Please design the closing ball for a 3 in valve, 2,000 a year. It floats between two soft seats, one on each side along the pipe, and a quarter turn opens it.

Line bore: 76 mm. Each seat's lip is 82 mm in diameter, and its face will be shaped to your sphere. Open or shut, the lip must bear on the sphere; shut, with at least 3 mm of solid ball beyond it. The cavity is a 124 mm sphere.

The stem's blade comes from above: 13.8 mm thick, 32 mm wide, its foot curved to 45 mm radius and reaching to 47.5 mm above the ball's centre. Shut, the ball must slide along the pipe on the blade. A small earthing spring in the foot presses on the ball at the axis.

Loads are 19 bar across the shut ball and 126 N m from the blade. Open, no liquid may stay trapped round the ball. The cargo may corrode.

Covering the lip sets the diameter. With port edges rounded to 1.5 mm, the sphere ends 40.5 mm from the bore's axis, just inside the 41 mm lip. Shut, the lip comes within √(R² − 41²) of that axis, so any ball under about 115 mm leaks. At 120 mm the cover is about 4.6 mm, and 2 mm is left to the cavity.

It is 316, cast with a cored bore, turned, then ground and polished, as the soft seats wear on anything rough. The rounded port edges also spare the lips.

The slot is 14 mm wide, 0.2 mm more than the blade, and runs square to the bore, so it lies along the pipe when shut. A disc cutter of 50 mm radius leaves its curved floor 47 mm up, with 9 mm of metal above the bore. A 4 mm hole, 8 mm off the axis and so clear of the spring, joins slot and bore to vent the cavity.

The model, in FreeCAD:

```python
"""Ball. Its bore runs along x, its slot along y."""

from math import sqrt
import FreeCAD as App
import Part
from FreeCAD import Vector

BORE = 76
BALL_D, PORT_ROUND = 120, 1.5
SLOT_W, SLOT_FLOOR, SLOT_R = 14, 47, 50
VENT_D, VENT_AT = 4, 8  # joins slot and bore, so that the open valve traps no liquid round the ball


def leg(radius, other):
    """The second coordinate of a point on a circle."""
    return sqrt(radius**2 - other**2)


# Centre of the port rounding, and the point where it runs into the ball
round_y = BORE / 2 + PORT_ROUND
round_x = leg(BALL_D / 2 - PORT_ROUND, round_y)
scale = (BALL_D / 2) / (BALL_D / 2 - PORT_ROUND)
ball_x, ball_y = round_x * scale, round_y * scale

bore_right = Vector(round_x, BORE / 2, 0)
ball_right = Vector(ball_x, ball_y, 0)
ball_left = Vector(-ball_x, ball_y, 0)
bore_left = Vector(-round_x, BORE / 2, 0)

profile = Part.Wire([
    Part.Arc(bore_right, Vector(round_x + PORT_ROUND, round_y, 0), ball_right).toShape(),
    Part.Arc(ball_right, Vector(0, BALL_D / 2, 0), ball_left).toShape(),
    Part.Arc(ball_left, Vector(-round_x - PORT_ROUND, round_y, 0), bore_left).toShape(),
    Part.LineSegment(bore_left, bore_right).toShape(),
])
ball = Part.Face(profile).revolve(Vector(0, 0, 0), Vector(1, 0, 0), 360)

slot = Part.makeCylinder(
    SLOT_R, SLOT_W, Vector(-SLOT_W / 2, 0, SLOT_FLOOR + SLOT_R), Vector(1, 0, 0)
)
vent = Part.makeCylinder(VENT_D / 2, BALL_D / 2, Vector(0, VENT_AT, 0))

result = ball.cut(slot).cut(vent)
Part.show(result)
```
